Both sliding doors of a wardrobe hang from this rail, one behind the other. Datum: the top boards' upper face, the sides' front edge, and the middle between the sides.

The rail lies on three 15 mm boards, 880 long, with 15 mm uprights between; their front edges are at 4. The uprights are flush with the boards as far as 68 back, and behind that they rise 15 above them. The sides are 2670 apart. Rollers 26 in diameter, with a 9 mm tyre crowned to 4.5 radius, run with axles 51 up, at 8.5 and 44.5 back. Each hanger has an 11 mm stud, 17 up, reaching from -3 to 6, or from 33 to 42. A lifted stud must catch within 2 mm. The rear hangers' legs fill 28 to 33, down to 5 up.

End stops need two M4 threads, 52 and 73 outward of each resting roller: -1250 and 1190 in front, -1190 and 1250 behind.

A roller carries 220 N, in a slam 1430; a stud lifts with up to 1000 N. 20,000 a year.

One constant section does everything, so the rail is extruded in 6063-T6, sawn to 2668 mm, drilled, tapped and anodised. One length leaves no joint under a roller.

Each track is a gutter of 5 mm radius, a little more than the tyre's crown, and 4 mm deep. It stands on a 3 mm stem behind the roller, because the hanger comes down in front. From the gutter's front edge hangs a lip that ends 24 mm up, 1.5 mm above the stud. A lifted roller is thus caught while it is still in the gutter.

The base is 2.5 mm thick, and a 15 mm apron lies against the boards' front edges. Six screws go through the rear flange. Eighteen more sit between the tracks at 21 mm, clear of the rear hangers' legs, in rows of three beside the uprights, where the boards are held down best against the 1000 N lift.

The M4 threads go through the gutter floors, which are 6 mm thick.

The part in FreeCAD (millimetres):

```python
"""Top rail. Two gutters, each with a stem behind and a lip in front for the guards; an apron lies on the tops' front edge."""

import FreeCAD as App
import Part
from FreeCAD import Vector

WIDTH = 2700
BOARD = 15
BAY = (WIDTH - 4 * BOARD) // 3  # three bays
BAY_X = [i * (BAY + BOARD) for i in (-1, 0, 1)]
SETBACK = 4  # of tops, bottoms and partitions behind the sides
PLINTH_END = WIDTH / 2 - BOARD
TOP_FACE = 2015  # sunk between the sides to hide the running gear
CLEAR_D = 4
THREAD_D = 4
EDGE_R = 0.5
DOOR_W = 1360
DOOR_OVERLAP = 30
DOOR_X = [s * (DOOR_W - DOOR_OVERLAP) / 2 for s in (-1, 1)]  # inner, outer
STROKE = 1270  # leaves the inner door's handle free to grip
GEAR_X = DOOR_W / 2 - 95  # hangers and lower guides, from the door's middle
RAIL_L = 2 * PLINTH_END - 2
TRACK_Y, TRACK_W, TRACK_STEM, TRACK_FLOOR, TRACK_LIP = [8.5, 44.5], 13, 3, 6, 8  # the lip hangs from a gutter's front edge
GUTTER_R, GUTTER_DEEP, RAIL_BASE, RAIL_FLANGE, RAIL_SCREW_X = 5, 4, 2.5, 15, 220
RAIL_SCREW_Y = TRACK_Y[1] + (TRACK_W + RAIL_FLANGE) / 2
HOLD_END = 25
HOLD_PITCH = 18
HOLD_Y = 21
HOLD_X = [BAY / 2 - HOLD_END - i * HOLD_PITCH for i in range(3)]
RAIL_SCREWS = [(s * RAIL_SCREW_X, RAIL_SCREW_Y) for s in (-1, 1)] + [(s * x, HOLD_Y) for s in (-1, 1) for x in HOLD_X]  # in each top
AXLE_Z = 2066
TYRE_R = 13
GUTTER_Z = AXLE_Z - TYRE_R
STOP_SCREWS = (52, 73)
STOPS = [(DOOR_X[0] - GEAR_X, 0, -1), (DOOR_X[0] + GEAR_X + STROKE, 0, 1),
         (DOOR_X[1] - GEAR_X - STROKE, 1, -1), (DOOR_X[1] + GEAR_X, 1, 1)]  # roller's x, track, end


def top_rail_holes():
    return [(x + dx, y) for x in BAY_X for dx, y in RAIL_SCREWS]


def top_rail_threads():
    """M4, through the gutters' floors, for the end stops."""
    return [(x + end * dx, TRACK_Y[k]) for x, k, end in STOPS for dx in STOP_SCREWS]


def track_outline(y):
    """From the stem's back foot, over the gutter and round the lip, to the stem's front foot."""
    y0, y1 = y - TRACK_W / 2, y + TRACK_W / 2
    top, floor = gutter + GUTTER_DEEP, gutter - TRACK_FLOOR
    return [(y1, RAIL_BASE), (y1, top), (y0, top), (y0, floor - TRACK_LIP),
            (y0 + TRACK_STEM, floor - TRACK_LIP), (y0 + TRACK_STEM, floor),
            (y1 - TRACK_STEM, floor), (y1 - TRACK_STEM, RAIL_BASE)]


front, gutter = TRACK_Y[0] - TRACK_W / 2, GUTTER_Z - TOP_FACE
back = TRACK_Y[1] + TRACK_W / 2 + RAIL_FLANGE
section = [(front, -BOARD), (SETBACK, -BOARD), (SETBACK, 0), (back, 0), (back, RAIL_BASE),
           *track_outline(TRACK_Y[1]), *track_outline(TRACK_Y[0]), (front, RAIL_BASE)]

outline = Part.makePolygon([Vector(-RAIL_L / 2, y, z) for y, z in section + section[:1]])
rail = Part.Face(outline).extrude(Vector(RAIL_L, 0, 0))
rail = rail.makeFillet(EDGE_R, [e for e in rail.Edges
                                if e.BoundBox.XLength > 1 and abs(e.CenterOfMass.z) > 1])

gutters = [Part.makeCylinder(GUTTER_R, RAIL_L, Vector(-RAIL_L / 2, y, gutter + GUTTER_R), Vector(1, 0, 0))
           for y in TRACK_Y]
holes = [Part.makeCylinder(CLEAR_D / 2, RAIL_BASE, Vector(x, y, 0))
         for x, y in top_rail_holes()]
threads = [Part.makeCylinder(THREAD_D / 2, TRACK_FLOOR + EDGE_R, Vector(x, y, gutter - TRACK_FLOOR))
           for x, y in top_rail_threads()]

result = rail.cut(gutters).cut(holes).cut(threads).removeSplitter()
Part.show(result)
```
